- Under a steel water tank, 3500 mm long, two of these take a truck's forks. When the tank stands, they also stiffen its floor.
- Position: against the underside of the tank's 6 mm floor, 155 mm above the ground, along the tank. Their middles are 836 mm apart.
- Forks: up to 150 x 50 mm, entered from the end.
- Legs: blocks 120 mm square and 60 mm high touch the outer side, centred 630 mm either side of mid-length.
- Cross bearers, 100 mm wide, meet both sides 520 mm either side of mid-length.
- Load when standing: water 0.69 m deep over a 0.79 m strip, so 5.4 kN/m. The bed's legs press down 520 and 1560 mm from mid-length, with about 7 kN each at most.
- Wet floor; this part must clear it.
- 120 a year.

One closed section can be both fork pocket and floor beam. I saw S235 box tube, 180 mm wide, 100 mm high and 6 mm thick, weld it under the floor and paint it with the tank.

Inside it measures 168 x 88 mm, so a 150 x 50 mm fork enters with 18 mm to spare across and 38 mm in height. The underside stays 55 mm above the ground. At 3480 mm the tube ends 10 mm short of the tank's edge at both ends.

The worst case is an end that hangs from its leg with no help from the tank's end wall. The moment is then 5.4 x 1.11² / 2 + 7 x 0.93 = 9.8 kN·m. On about 106,000 mm³, with the corners' rounding taken off, that gives 93 N/mm², just under two fifths of the steel's yield.

The legs are welded straight to the flat sides, and the bearers butt against them. The cut edges are broken 0.3 mm.

The model, in CadQuery:

```python
"""Fork tube."""

import cadquery as cq

EDGE_BREAK = 0.3  # filed by hand on both cut ends, as the tube is too long to tumble
FORK_L = 3480
FORK_W = 180
FORK_H = 100
FORK_T = 6


def box_tube(w, h, wall, length):
    outside = cq.Workplane("XY").box(w, length, h).edges("|Y").fillet(1.5 * wall)
    inside = cq.Workplane("XY").box(w - 2 * wall, length, h - 2 * wall).edges("|Y").fillet(0.5 * wall)
    return outside.cut(inside)


result = (
    box_tube(FORK_W, FORK_H, FORK_T, FORK_L)
    .faces("<Y or >Y")
    .edges()
    .chamfer(EDGE_BREAK)
)
```
